- Ties together the upper ends of the two blade bolts on a drone's folding propeller, so that they don't stand as cantilevers.
- Bolts: M8, 48 mm either side of the shaft's axis, screwed into the hub below.
- Each blade root is 11 mm thick and turns between two washers 28 mm across. The upper washer bears on this part's underside. Inside root and washers, round each bolt, stands a stainless bush 11.9 mm across, with an 8.2 mm bore and 12.8 mm long. The bolt squeezes the washers by 0.2 mm and then clamps this part on the bush.
- Above it, each bolt has a 16 mm washer under its head.
- Room: hub screws stand 5 mm above the hub; this part's underside is 13 mm above it.
- Load: each blade weighs 0.335 kg with its centre of mass 0.30 m out. At 2,300 rpm it pulls outward with 5.8 kN, shared between hub and this part.
- Outdoors, in spray. 480 a year.

Both blades pull outward, so this is a strap in tension. If it takes half of each blade's 5.8 kN, it carries 2.9 kN. A 20 mm strap of 4.76 mm plate then sees about 31 MPa, and so does the section beside the bolt hole. Even with the whole pull it would be about 62 MPa, which leaves 7075 a wide margin for millions of load cycles.

The ends are 28 mm across, the same as the blade washers, so each washer is backed over its whole face. Fillets of 10 mm lead from strap to ends and avoid a notch. The holes are 8.4 mm, so both bolts pass through the plate without forcing their spacing. That leaves 0.2 mm of play all round, so it is the clamp between bolt head and bush that pulls the strap, not the edge of the hole. To pass on 2.9 kN through the plate's two faces at a friction of 0.15 takes about 10 kN in each bolt, or about 16 N m of torque. A loose bolt would stand as a cantilever again, so both need that torque and thread lock.

It is flat and has no threads, so laser cutting makes it whole. Tumbling takes off the burrs, and black anodising keeps the spray off. The hub screws stay 8 mm below it.

CAD program (build123d, mm):

```python
"""Hub plate."""

import math
from build123d import *

PLATE = 4.76
BLADE_PIVOT = 48


def ring_of(radius, count, start=45):
    return [(radius * math.cos(math.radians(start + 360 * k / count)), radius * math.sin(math.radians(start + 360 * k / count))) for k in range(count)]


def prism(corners, low, high, plane=Plane.XY, mode=Mode.ADD):
    """Extrudes an outline of corners (x, y), or (x, y, radius) where rounded."""
    with BuildSketch(plane.offset(low), mode=Mode.PRIVATE) as outline:
        Polygon(*[c[:2] for c in corners], align=None)
        for x, y, radius in (c for c in corners if len(c) > 2 and c[2]):
            fillet(outline.vertices().sort_by_distance((x, y, 0))[0], radius)
    extrude(outline.sketch, high - low, dir=plane.z_dir, mode=mode)


def slab(x0, x1, y0, y1, low, high, radius=0, plane=Plane.XY, mode=Mode.ADD):
    prism([(x0, y0, radius), (x1, y0, radius), (x1, y1, radius), (x0, y1, radius)], low, high, plane, mode)


def bosses(centres, d, low, high, plane=Plane.XY, mode=Mode.ADD):
    with BuildSketch(plane.offset(low), mode=Mode.PRIVATE) as outline:
        with Locations(*[tuple(c)[:2] for c in centres]):
            Circle(d / 2)
    extrude(outline.sketch, high - low, dir=plane.z_dir, mode=mode)


def holes(centres, d, low, high, plane=Plane.XY):
    bosses(centres, d, low, high, plane, Mode.SUBTRACT)


with BuildPart() as plate:
    slab(-BLADE_PIVOT, BLADE_PIVOT, -10, 10, 0, PLATE)
    bosses(ring_of(BLADE_PIVOT, 2, 0), 28, 0, PLATE)
    fillet([e for e in plate.part.edges().filter_by(Axis.Z) if abs(e.center().Y) > 5], 10)
    holes(ring_of(BLADE_PIVOT, 2, 0), 8.4, 0, PLATE)

result = plate.part
```
